- Closes the top of a small oil-filled coil-over shock and hangs it from the chassis.
- Datum: centre of the upper pivot; distances run down the shock's axis.
- Pivot: a journal 7.9 mm in diameter and 7.2 mm long, between an 11 mm shoulder and a 10 mm washer. The shock swings by about 3 degrees.
- Shock body: outside thread M20 × 1, top edge at 26 mm. A rubber bladder's rim, 16.7 mm across, stands 0.2 mm proud of that edge and must be clamped tight.
- A 30 mm lock ring on the same thread starts at 40 mm.
- Load: 380 N from the spring, along the axis, at full bump.
- It is opened for service with an ordinary spanner, in wet and dusty places.
- 800 a year.

A spanner has to turn it, so I start from 24 mm hexagon bar in 6061-T6. The lathe takes the corners down to 27 mm and leaves 13 mm of hexagon as the grip. The finish is black anodise.

Inside, 7 mm of M20 × 1 thread ends in a 2 mm relief. The body can therefore screw right up to the flat floor and squeeze the bladder's rim by its 0.2 mm. At the flats the wall over the thread is 2 mm.

The eye is a 14 mm ball, milled to 7 mm between flats, which leaves 0.2 mm of end play on the journal. Its 8 mm bore is reamed and runs with 0.1 mm of play. A 7 mm neck joins ball and hexagon; at 380 N it carries 380 / 38.5 = 10 MPa. The cap ends at 35 mm, 5 mm clear of the lock ring, so the ring can still be moved up.

The part in build123d (millimetres):

```python
"""Shock cap."""

from collections import namedtuple
from math import acos, cos, dist, radians, sin, sqrt, tan
from build123d import *

DRILL_POINT = 140
MINUS_X = (-1, 0, 0)
BOTH = (1, -1)
EYE_D = 14
EYE_W = 7
EYE_BORE = 8
NECK_D = 7
CAP_AF, CAP_D, CAP_TOP, CAP_FLOOR, CAP_END = 24, 27, 22, 26, 35
BODY_D = 20


def polar(r, angle):
    return r * cos(radians(angle)), r * sin(radians(angle))


def corner_arcs(corners):
    """For each corner: where its arc starts, where it ends, and its radius (negative on a right turn)."""
    arcs = []
    for before, here, after in zip([corners[-1], *corners], corners, [*corners[1:], corners[0]]):
        a, p, b = (Vector(c[0], c[1]) for c in (before, here, after))
        r = here[2] if len(here) > 2 else 0
        back, on = (a - p).normalized(), (b - p).normalized()
        setback = r / tan(acos(back.dot(on)) / 2) if r else 0
        start, end = p + back * setback, p + on * setback
        arcs.append(((start.X, start.Y), (end.X, end.Y), r if on.cross(back).Z > 0 else -r))
    return arcs


def sketch(*outlines, plane=Plane.XY):
    """Faces on a plane from lists of corners (x, y, radius)."""
    with BuildSketch(plane) as faces:
        for corners in outlines:
            arcs = corner_arcs(corners)
            with BuildLine():
                for (start, end, r), following in zip(arcs, [*arcs[1:], arcs[0]]):
                    if r:
                        RadiusArc(start, end, -r)
                    if dist(end, following[0]) > 1e-6:
                        Line(end, following[0])
            make_face()
    return faces.sketch


def section(profile):
    """The half section (r, z) of a turned piece."""
    return sketch(profile, plane=Plane.XZ)


Drilling = namedtuple("Drilling", "at along d depth tap tap_depth countersink ream", defaults=(0, 0, 0, 0))


def reamed(at, along, d, through, lead_in=0.3):
    return Drilling(at, along, round(d - 0.2, 1), through + 1.5, countersink=d + 2 * lead_in if lead_in else 0, ream=d)


def drill(holes):
    """Cuts holes into the piece that is being built. Threads stand at their major diameter."""
    cutters = []
    for hole in holes:
        r = (hole.ream or hole.d) / 2
        mouth = [(r, 0)]
        if hole.countersink:
            mouth = [(hole.countersink / 2, 0), (r, hole.countersink / 2 - r)]
        if hole.tap:
            mouth = [(hole.tap / 2, 0), (hole.tap / 2, hole.tap_depth), (r, hole.tap_depth)]
        profile = [(0, 0), *mouth, (r, hole.depth), (0, hole.depth + r / tan(radians(DRILL_POINT / 2)))]
        side = Plane(hole.at, z_dir=hole.along).x_dir
        cutters.append(revolve(sketch(profile, plane=Plane(hole.at, side, side.cross(Vector(hole.along)))), Axis(hole.at, hole.along), mode=Mode.PRIVATE))
    add(cutters, mode=Mode.SUBTRACT)


def ball_eye(way):
    """From the pole of the ball (way: 1 up, -1 down) round to the start of the neck."""
    r, run_out = EYE_D / 2, 25
    x, z = polar(r, -run_out)
    tangent = r * tan(radians((90 + run_out) / 2))
    return [(0, way * r), (tangent, way * r, r), (NECK_D / 2, way * (z - (x - NECK_D / 2) / tan(radians(run_out))))]


EYE_FLAT_END = 11
EYE_HOLE = reamed((EYE_W / 2, 0, 0), MINUS_X, EYE_BORE, EYE_W)
CAP_RELIEF = 2
CAP_PROFILE = [*ball_eye(1), (NECK_D / 2, -CAP_TOP + 2), (NECK_D / 2 + 2, -CAP_TOP), (CAP_AF / 2 - 1, -CAP_TOP), (CAP_D / 2, -CAP_TOP - 1.5), (CAP_D / 2, -CAP_END + 0.5),
               (CAP_D / 2 - 0.5, -CAP_END), (BODY_D / 2, -CAP_END), (BODY_D / 2, -CAP_FLOOR - CAP_RELIEF), (BODY_D / 2 + 0.2, -CAP_FLOOR - CAP_RELIEF),
               (BODY_D / 2 + 0.2, -CAP_FLOOR), (0, -CAP_FLOOR)]
CAP_HEXAGON = [(*polar(CAP_AF / sqrt(3), 60 * k), 0) for k in range(6)]


def eye_flats():
    with Locations(*[(s * (EYE_W + EYE_D) / 2, 0, 0) for s in BOTH]):
        Box(EYE_D, 2 * EYE_D, 2 * EYE_FLAT_END, mode=Mode.SUBTRACT)
    drill([EYE_HOLE])


with BuildPart() as cap:
    revolve(section(CAP_PROFILE))
    extrude(sketch(CAP_HEXAGON), CAP_END, both=True, mode=Mode.INTERSECT)
    eye_flats()

result = cap.part
```
